This part joins three push-in wire clamps in a 5.2 mm wide terminal block. Sizes are x from the block's middle, y from its open face, z from its underside.

- Carry 24 A between any two wires, and 300 A for one second; the rated wire is 2.5 mm².
- Spring posts stand at x -18, 6.3 and 16.5, z 26.2. Wires lie left, right and right of them.
- Each spring (y 1.15 to 4.5) presses its wire against a face 7.4 from the post, z 20 to 23.5, with 8 N, or 45 N when the wire is pulled. Its other leg needs a face 1.75 behind the post at z 18.5.
- Bridges need openings 2.0 x 1.2 at x -13.0 and -8.5, y 2.6, top face z 16.9.
- Stay 10 mm above the rail at z 6.0.
- Pushers dip to z 23.1, 1.9 to 3.6 wireward of each post, y 0.8 to 4.4.
- It goes in last, from the open face, past relaxed springs, and holds itself under plastic roofs at z 25.55.
- 5 million a year.

The part needs a conductor and six spring faces in one piece, so I fold it from 0.8 mm ETP copper in a progressive die and tin it afterwards. The underside then lies at z 16.1, 10.1 mm above the rail.

The narrowest floor sections keep about 2.5 mm², as much as the wire. Three side plates fold up at the open face, and wings fold back from them. Each contact wing carries a coined land, 0.25 mm high, for the wire.

The right spring leans on the back of the middle contact wing; a separate wing would overlap it in the flat. Notches to z 23.0 clear the pushers.

At 45 N, the left and middle plates see 45 x 2.2 / 0.44 = 225 MPa in bending below their notches, and 14 MPa in tension, so I order strip with 250 MPa proof stress.

The wings' slanted free edges push the relaxed spring legs aside during pressing. A barb on each contact wing rises to z 25.8 and bites 0.25 mm into the roof.

CAD program (CadQuery, mm):

```python
"""Current bar."""

from math import radians, sqrt, tan
import cadquery as cq

WIDTH = 5.2
MID = WIDTH / 2
MIDDLE_X = 6.3
CLAMP_PITCH = 10.2
CLAMPS = LEFT, MIDDLE, RIGHT = (-18.0, -1), (MIDDLE_X, 1), (MIDDLE_X + CLAMP_PITCH, 1)
CHAMBER_DEPTH = 4.6
BAR_T, BAR_BEND_R, BAR_Z, BAR_FRONT = 0.8, 0.65, 16.1, 0.25
BAR_BACK = CHAMBER_DEPTH
PLATE_BACK = BAR_FRONT + BAR_T
CAGE_Y = (PLATE_BACK + CHAMBER_DEPTH) / 2
PLATE_TOP, PLATE_R, RELIEF = 25.1, 0.4, 0.8
NOTCH_U, NOTCH_Z = (1.75, 3.9), 23.0
NICK_X, NICK_DEPTH = (-6.6, -4.0, -2.7), 0.2  # small nicks in the floor's front edge
STEP_Z, STEP_ANGLE, WING_Z = 18.7, 10, 18.9
CONTACT_U, CONTACT_TOP, HOLD_TOP = 7.65, 25.6, 22.3
HOLD_U = CONTACT_U + BAR_T - CLAMP_PITCH  # the right spring leans on the back of the middle contact wall
TOOTH, TOOTH_RAMP = 0.2, 0.8  # a barb on top of each contact wall bites into the housing
WING_BACK, CAM_Z, CAM_LEAD = 4.45, 21.7, 0.9  # a wing's slanted edge cams a holding leg in as the bar is pressed home
LAND, LAND_Z, LAND_R, LAND_H = (1.6, 4.2), 21.8, 0.3, 0.25  # the wire lies on a coined land, clear of the plastic
LAND_U = CONTACT_U - LAND_H
CONTACT_WING = (CONTACT_U, 1, PLATE_TOP, 17.4, CONTACT_TOP, TOOTH)  # inner face, way out, top of the bend, bottom, top, barb
HOLD_WING = (HOLD_U, -1, HOLD_TOP, 18.3, HOLD_TOP, 0)
BRIDGE_X, BRIDGE_PITCH = -10.75, 4.5
BRIDGE_HOLE = (2.0, 1.2)  # for the sprung pins of plug-in bridges


def outline(corners):
    """A sketch from (x, z) or (x, z, corner radius)."""
    points = [c[:2] for c in corners]
    face = cq.Sketch().polygon(points + points[:1])
    for radius in {c[2] for c in corners if len(c) == 3}:
        rounded = [cq.Vector(*c[:2]) for c in corners if c[2:] == (radius,)]
        face = (
            face.reset()
            .vertices()
            .filter(lambda v: any((v.Center() - p).Length < 1e-5 for p in rounded))
            .fillet(radius)
        )
    return face.reset()


def at_clamp(clamp, corners):
    """Corners given in u, as they lie at one clamp."""
    x, side = clamp
    return [(x + side * u, *rest) for u, *rest in corners]


def plate_root():
    """Profile (y, z) from the bar's floor up into a side plate."""
    slope, shift = tan(radians(STEP_ANGLE)), BAR_T / 2 * tan(radians(STEP_ANGLE / 2))
    front_z, back_z, floor_top = STEP_Z + shift, STEP_Z - shift, BAR_Z + BAR_T
    outer_r = BAR_BEND_R + BAR_T
    return [
        (BAR_BACK, BAR_Z),
        (BAR_FRONT - (front_z - BAR_Z) * slope, BAR_Z, outer_r),
        (BAR_FRONT, front_z, BAR_BEND_R),
        (BAR_FRONT, WING_Z),
        (PLATE_BACK, WING_Z),
        (PLATE_BACK, back_z, outer_r),
        (PLATE_BACK - (back_z - floor_top) * slope, floor_top, BAR_BEND_R),
        (BAR_BACK, floor_top),
    ]


def plate_outline(clamp):
    """A side plate above its root, in (u, z), notched for the pusher."""
    (u0, u1), outer, inner = NOTCH_U, CONTACT_U - BAR_BEND_R, HOLD_U + BAR_BEND_R
    narrow = [(outer, WING_Z), (outer, PLATE_TOP), (u1, PLATE_TOP, PLATE_R), (u1, NOTCH_Z, PLATE_R), (u0, NOTCH_Z, PLATE_R)]
    return narrow + ([(u0, WING_Z)] if clamp == RIGHT else [(u0, PLATE_TOP, PLATE_R), (inner, PLATE_TOP, PLATE_R), (inner, WING_Z)])


def cage_wings(clamp):
    """The contact wall, and a short wall for the spring's holding leg."""
    return [CONTACT_WING] if clamp == RIGHT else [CONTACT_WING, HOLD_WING]


def wing_end(bottom, top):
    """A wing's free edge in (y, z)."""
    return [(WING_BACK - CAM_LEAD, bottom, PLATE_R), (WING_BACK, CAM_Z), (WING_BACK, top, PLATE_R)]


def floor_outline():
    """The bar's floor in (x, y): set back at the cages, with an apron and two bend reliefs between them."""
    root_y = plate_root()[-2][0] + BAR_BEND_R * tan(radians(45 + STEP_ANGLE / 2))
    left, right = LEFT[0] - CONTACT_U + BAR_BEND_R, RIGHT[0] + CONTACT_U - BAR_BEND_R
    a, b = LEFT[0] - HOLD_U - BAR_BEND_R + RELIEF, MIDDLE[0] + HOLD_U + BAR_BEND_R - RELIEF
    nicks = [(x + i * NICK_DEPTH, BAR_FRONT + j * NICK_DEPTH) for x in NICK_X for i, j in ((-1, 0), (0, 1), (1, 0))]
    return [(left, root_y), (a, root_y), (a, BAR_FRONT, PLATE_R), *nicks, (b, BAR_FRONT, PLATE_R), (b, root_y), (right, root_y),
            (right, BAR_BACK), (left, BAR_BACK)]


def wing_bend(way, height):
    """A quarter bend around the origin, from the plate into a wing."""
    inner, outer, s = BAR_BEND_R, BAR_BEND_R + BAR_T, sqrt(0.5)
    return lambda plane: (
        plane.moveTo(0, -outer)
        .threePointArc((way * outer * s, -outer * s), (way * outer, 0))
        .lineTo(way * inner, 0)
        .threePointArc((way * inner * s, -inner * s), (0, -inner))
        .close()
        .extrude(height)
    )


def land_section(flank):
    """The contact land's outline, grown by its flank."""
    return (
        cq.Sketch()
        .rect(LAND[0] + 2 * flank, LAND[1] + 2 * flank)
        .vertices()
        .fillet(LAND_R + flank)
        .reset()
    )


def land(clamp, top_u):
    """A coined land, widening outwards from top_u."""
    x, side = clamp
    return (
        cq.Workplane("YZ", origin=(x + side * top_u, CAGE_Y, LAND_Z))
        .placeSketch(land_section(0), land_section(LAND_H).moved(cq.Location(cq.Vector(0, 0, side * LAND_H))))
        .loft()
    )


wing_y, floor, root = PLATE_BACK + BAR_BEND_R, floor_outline(), plate_root()

# Floor with the two openings for bridges
openings = (
    cq.Workplane("XY", origin=(BRIDGE_X, MID, BAR_Z))
    .rarray(BRIDGE_PITCH, 1, 2, 1)
    .rect(*BRIDGE_HOLE)
    .extrude(BAR_T)
    .edges("|Z")
    .fillet(PLATE_R)
)
bar = cq.Workplane("XY", origin=(0, 0, BAR_Z)).placeSketch(outline(floor)).extrude(BAR_T).cut(openings)

for clamp in CLAMPS:
    # Side plate, folded up at the open side
    plate = at_clamp(clamp, plate_outline(clamp))
    bar = bar.union(
        cq.Workplane("YZ", origin=(plate[0][0], 0, 0)).placeSketch(outline(root)).extrude(plate[-1][0] - plate[0][0])
    )
    bar = bar.union(cq.Workplane("XZ", origin=(0, PLATE_BACK, 0)).placeSketch(outline(plate)).extrude(BAR_T))
    # Wings, folded back from the plate
    for u, out, bend_top, bottom, top, tooth in cage_wings(clamp):
        x, way = clamp[0] + clamp[1] * u, clamp[1] * out
        bend = wing_bend(way, bend_top - WING_Z)
        bar = bar.union(bend(cq.Workplane("XY", origin=(x - way * BAR_BEND_R, wing_y, WING_Z))))
        wing = [(wing_y, bottom), *wing_end(bottom, top), (wing_y + TOOTH_RAMP, top), (wing_y, top + tooth)]
        bar = bar.union(cq.Workplane("YZ", origin=(x, 0, 0)).placeSketch(outline(wing)).extrude(way * BAR_T))
    # Contact land, and its hollow in the wall's back
    bar = bar.union(land(clamp, LAND_U)).cut(land(clamp, LAND_U + BAR_T))

result = bar
```
